A sprung bolt in a handwheel's rim locks a microtome's stroke at its top. Depths count from the wheel's back face.

- Bore in the wheel: 7.00 mm, 32.5 mm deep, 69.5 mm from the wheel's axis. At its bottom lies a spring, 9 mm long and pushing with 6 N when the bolt is drawn back.
- Drawn back, the bolt may not stand out of the wheel. A 3 mm ball, pressed on its side with 5 to 9 N at 13 mm depth, must hold it there.
- Released at any angle, it slides on a fixed steel plate until it meets a slot 7.6 mm wide. The plate lies 1.2 to 6 mm behind the wheel. The bolt's travel is 8 mm.
- A 3 mm radial pin for the finger tab sits at 20 mm depth.
- An inductive switch, 9 mm behind the wheel, senses the locked bolt within 2.5 mm.
- Sideways load when locked: 5.4 N m / 69.5 mm = 78 N.
- 300 a year.

The bolt slides on a steel plate and must trip an inductive switch, so it is steel: 42CrMo4, turned from bar and blackened. At 6.92 mm it runs freely in its bore. Its 23.5 mm length fills what the spring leaves, flush with the wheel's back.

The detent groove is 2.6 mm wide and 0.86 mm deep. The 3 mm ball rests on both its edges and not on its floor, so the bolt has no end play. The edges meet the ball at 60°, so even 5 N on the ball holds 5 × 1.73 = 8.7 N, more than the spring's 6 N.

The nose tapers to 5.3 mm over 1.5 mm and so finds the slot. Locked, it stands 2 mm beyond the plate. The taper is then clear of the slot, the full diameter bears, and the switch is 1 mm away.

Bending is 78 N × 6 mm = 468 N mm at most. Even on the groove's 5.2 mm core that is only 34 MPa. The pin's cross hole is blind and reamed to 2.98 mm for a press fit.

The model, in FreeCAD:

```python
"""Latch bolt, drawn back. The wheel's back face is z = 145, and depths run from there toward +z."""

import FreeCAD as App
import Part
from FreeCAD import Vector

RIGHT = Vector(0, -1, 0)
PLAY = 0.04
TIGHT = 0.02
WHEEL_BACK = 145
LATCH_TAB = 165
LATCH_D = 7
LATCH_END = 168.5
DETENT_AT = 158
DETENT_W = 2.6


def ring(bore, outside, length):
    return Part.makeCylinder(outside / 2, length).cut(Part.makeCylinder(bore / 2, length))


r = LATCH_D / 2 - PLAY
nose = Part.makeCone(r - 0.8, r, 1.5, Vector(0, 0, WHEEL_BACK))
shank = Part.makeCylinder(r, LATCH_END - WHEEL_BACK - 1.5, Vector(0, 0, WHEEL_BACK + 1.5))
bolt = nose.fuse(shank).removeSplitter()

detent = ring(LATCH_D - 1.8, LATCH_D, DETENT_W).translated(Vector(0, 0, DETENT_AT - DETENT_W / 2))
bolt = bolt.cut(detent)

tab_hole = Part.makeCylinder((3 - TIGHT) / 2, 4.5, Vector(0, LATCH_D / 2, LATCH_TAB), RIGHT)
bolt = bolt.cut(tab_hole)

result = bolt
Part.show(result)
```
